The inner low-voltage winding of a transformer ends in aluminium strip 200 mm high, and its 312.5 A must be brought out over the high-voltage winding to a bolted joint. Take z from the coil's mid-height and u outward from the outer face of the 6 mm oil duct that lies against the strip: the coil's top is at z 110, and the high-voltage winding fills u 11 to 45 up to z 95. The joint is at z 215, where a tinned copper lug lies against the part at u 51, held by two M12 bolts, one in line with the part's upright and one 40 mm to its right, seen from outside. It works in hot oil, and 1,000 are needed a year.

The duct allows 6 mm of thickness, so the current sets the width: 40 × 6 = 240 mm² carries 1.3 A/mm², and 2.0 beside a bolt hole. Aluminium 1350 conducts well and welds directly to the strip, along its full height.

The bar rises straight to about z 121, 11 above the coil, before it bends outward to 45°. That keeps the bend about 28 mm from the top edge of the high-voltage winding; bending at the coil's top would bring the two closer. The lean moves it out by 51, which puts its outer face on the lug.

There it widens to a flag, 80 × 40, with two 13.5 holes at 40 pitch. The flat is laser cut and bent to a 9 mm inside radius, one and a half times the thickness. The bar stays bare, for welding at the foot; at the flag, the lug's own tin keeps copper off the aluminium.

CAD program (FreeCAD, mm):

```python
"""Inner finish bar. Cranked over the HV winding to the neutral joint, where the lug lies between its flag and the outer start bar's."""

import math
import FreeCAD as App
import Part
from FreeCAD import Vector

COIL_H = 220
LV_H = 200
FORM_L = 224
BUILDS = (3, 18, 5, 34, 5, 18, 1)  # the HV winding has 11 layers of 70 turns, with 0.5 of paper between them; the window leaves 5.5 for the coil's bulge and its packing
FORM, LV_INNER, BARRIER_INNER, HV, BARRIER_OUTER, LV_OUTER, WRAP = range(len(BUILDS))
UNDER = [sum(BUILDS[:layer]) for layer in range(len(BUILDS) + 1)]
DUCT = 6
BAR_W = 40
BAR_R = 6
FLAG_PITCH = 40
FLAG_HOLE = 13.5
X2_JOINT = 215
LV_WIRE, LOOP_WIRE, HV_WIRE, BOND_WIRE = 185, 95, 10, 6
LUGS = {(LOOP_WIRE, 10): (25, 3.5, 13, 50, 17, 24), (HV_WIRE, 10): (16, 2, 11, 27, 6.8, 9), (HV_WIRE, 8): (12.5, 2, 8.5, 23, 6.8, 9), (HV_WIRE, 6): (12.5, 2, 8.5, 23, 6.8, 9),
        (LV_WIRE, 10): (32, 5, 15, 65, 24, 34), (LV_WIRE, 12): (37, 5, 21, 71, 24, 34), (BOND_WIRE, 6): (10, 1.7, 6.5, 19, 5.5, 8)}
LUG_T = {section: size[1] for (section, _), size in LUGS.items()}
SIDES = (-1, 1)


def rounded_face(corners):
    """A flat face from (point, radius) corners; radius 0 leaves a corner sharp."""
    bends = []
    for i, (p, r) in enumerate(corners):
        if r == 0:
            bends.append((p, p, p))
            continue
        a = (corners[i - 1][0] - p).normalize()
        b = (corners[(i + 1) % len(corners)][0] - p).normalize()
        half = a.getAngle(b) / 2
        reach = r / math.tan(half)
        middle = p + (a + b).normalize() * (r / math.sin(half) - r)
        bends.append((p + a * reach, middle, p + b * reach))
    edges = []
    for i, (start, middle, end) in enumerate(bends):
        edges.append(Part.LineSegment(bends[i - 1][2], start).toShape())
        if corners[i][1] > 0:
            edges.append(Part.Arc(start, middle, end).toShape())
    return Part.Face(Part.Wire(edges))


def bent_section(path, thick, radius):
    """A strip along the corners of its middle line, each bend with the given inside radius."""
    path = [Vector(0, *p) for p in path]
    ways = [(b - a).normalize() for a, b in zip(path, path[1:])]
    lefts = [Vector(1, 0, 0).cross(w) for w in ways]
    mitres = [lefts[0], *((a + b) * (1 / (1 + a.dot(b))) for a, b in zip(lefts, lefts[1:])), lefts[-1]]
    turns = [a.cross(b).x for a, b in zip(ways, ways[1:])]
    strips = []
    for side in SIDES:
        radii = [0, *(radius if turn * side > 0 else radius + thick for turn in turns), 0]
        strips.append([(p + m * (side * thick / 2), r) for p, m, r in zip(path, mitres, radii)])
    return rounded_face(strips[0] + strips[1][::-1])


def layer_end(layer):
    """From the middle of the coil to the inside of a layer, at the coil's ends."""
    return FORM_L / 2 + UNDER[layer] + layer * DUCT


def lead_flag(front, foot, joint):
    """The upper end of an LV lead bar, with a flag toward the bushings that takes a two-hole lug."""
    half = BAR_W / 2
    corners = [(-half, foot, 0), (half, foot, 0), (half, joint - half, BAR_R), (half + FLAG_PITCH, joint - half, BAR_R),
               (half + FLAG_PITCH, joint + half, BAR_R), (-half, joint + half, BAR_R)]
    flag = rounded_face([(Vector(x, front, z), r) for x, z, r in corners]).extrude(Vector(0, DUCT, 0))
    for x in (0, FLAG_PITCH):
        flag = flag.cut(Part.makeCylinder(FLAG_HOLE / 2, DUCT, Vector(x, front, joint), Vector(0, 1, 0)))
    return flag


crank = layer_end(LV_OUTER) - layer_end(BARRIER_INNER) - DUCT - LUG_T[LV_WIRE]
y, knee, neck = DUCT / 2, COIL_H / 2 + 16, X2_JOINT - BAR_W / 2 - BAR_R - 2
section = bent_section([(y, -LV_H / 2), (y, knee), (y - crank, knee + crank), (y - crank, neck)], DUCT, 1.5 * DUCT)
bar = section.translated(Vector(-BAR_W / 2, 0, 0)).extrude(Vector(BAR_W, 0, 0))
bar = bar.fuse(lead_flag(-crank, neck, X2_JOINT)).removeSplitter()

result = bar
Part.show(result)
```
